A lathe's feed box has a three-step range, and this gear gives the fastest step. It sits fixed on the lay shaft and must turn twice as fast as the gear that drives it. That driver has 56 teeth of module 2, is 14 mm wide, and runs on a shaft 84 mm away. It is the middle gear of a sliding cluster, so it can arrive from either side.

From the plane in which the two gears line up, spacers 30 mm across bear on your gear at 7 mm on both sides. The shaft has an involute spline of module 1, 23 teeth and 25°, 24.9 mm over the tips.

A shear pin on the leadscrew breaks at 60 N m, which is at most 80 N m on the lay shaft. Oil is carried up to the gears by a dipping wheel. 120 a year.

Half of 56 gives 28 teeth, and (56 + 28) x 2/2 = 84 mm confirms the centre distance.

The worst load comes just before the shear pin breaks: 80/0.028 = 2.9 kN on the teeth. At the root that makes 2,900/(14 x 2 x 0.35) = 300 MPa. This, and the knocks of gear changing, call for case-hardened 16MnCr5.

Both ends of the teeth are pointed, because the driver slides in from either side. A 118° cone sunk into each gap does it after hobbing.

The gear is a plain disc, 14 mm wide like its driver. It needs no hub, since the spacers reach its faces on both sides and hold it in line. Those faces are ground, so that the row on the shaft stacks up true. The bore is broached to suit the shaft's spline, and nearly 13 mm of steel remains between it and the tooth roots.

The part in CadQuery (millimetres):

```python
"""Feed gear 28."""

from math import acos, atan2, cos, degrees, hypot, pi, radians, sin, tan
import cadquery as cq

SMALL_SPLINE = (1, 23)
SPLINE_ANGLE, SPLINE_SHIFT = 25, -0.05
POINT_CUTTER, POINT_OUT, POINT_ANGLE = 3.6, 0.6, 118  # the cone that points sliding teeth: its width, and its axis outside the pitch circle, in modules
BOTH_ENDS = (-1, 1)
BACKLASH = 0.2


def polar(radius, angle):
    return radius * cos(radians(angle)), radius * sin(radians(angle))


def involute(r, base, half, angle):
    return r, half + tan(angle) - angle - tan(acos(base / r)) + acos(base / r)


def tooth_points(side, root, count, phase):
    """One tooth and the floor of the next gap, from the points (radius, angle) of one flank."""
    tooth = [*[(r, -a) for r, a in side], (side[-1][0], 0), *side[::-1], (root, pi / count), (side[0][0], 2 * pi / count - side[0][1])]
    return [polar(r, phase + degrees(a)) for r, a in tooth]


def toothed(sketch, side, root, count, phase=0):
    sketch = sketch.moveTo(*tooth_points(side, root, count, phase)[0])
    for k in range(count):
        points = tooth_points(side, root, count, phase + 360 * k / count)
        for middle, end in zip(points[1::2], points[2::2]):
            sketch = sketch.threePointArc(middle, end)
    return sketch.close()


def gear_flank(module, count, backlash=BACKLASH, flank=20):
    """An involute flank with the root that a hob leaves, and the root's radius."""
    pitch, angle = module * count / 2, radians(flank)
    base, tip, deep = pitch * cos(angle), pitch + module, 1.25 * module
    half = (pi * module / 2 - backlash) / (2 * pitch)
    corner = half * pitch + deep * tan(angle)
    roll = deep / tan(angle)
    root = [(hypot(pitch - deep, s), (corner + s) / pitch - atan2(s, pitch - deep)) for s in (0, 0.65 * roll, roll)]
    side = [*root, *[involute(r, base, half, angle) for r in (0.55 * root[-1][0] + 0.45 * tip, tip)]]
    return side, pitch - deep


def spline_flank(size):
    """A flank of the broached hole that slides on a hobbed shaft, and the root's radius."""
    module, count = size
    pitch, angle = module * count / 2, radians(SPLINE_ANGLE)
    base, half = pitch * cos(angle), module * (pi / 2 + 2 * SPLINE_SHIFT * tan(angle)) / (2 * pitch)
    root, tip = pitch - module / 2, pitch + 1.1 * module
    return [involute(r, base, half, angle) for r in (root, (root + tip) / 2, tip)], root


FEED_MODULE = 2
FEED_FACE = 14


def feed_gear(count, ends):
    """A splined gear with a gap toward +X; the ends that slide into mesh are pointed."""
    half = FEED_FACE / 2
    sketch = cq.Workplane("XY", origin=(0, 0, -half))
    sketch = toothed(sketch, *gear_flank(FEED_MODULE, count), count, 180 / count)
    sketch = toothed(sketch, *spline_flank(SMALL_SPLINE), SMALL_SPLINE[1])
    gear = sketch.extrude(FEED_FACE)

    # a cone sunk into the gap on either side points each tooth
    r = POINT_CUTTER * FEED_MODULE / 2
    for way in ends:
        cone = cq.Solid.makeCone(r, 0, r / tan(radians(POINT_ANGLE / 2)), cq.Vector(0, 0, way * half), cq.Vector(0, 0, -way))
        cutters = (
            cq.Workplane("XY")
            .polarArray(FEED_MODULE * (count / 2 + POINT_OUT), 0, 360, count)
            .eachpoint(lambda loc: cone.moved(loc))
        )
        gear = gear.cut(cutters)
    return gear


result = feed_gear(28, BOTH_ENDS)
```
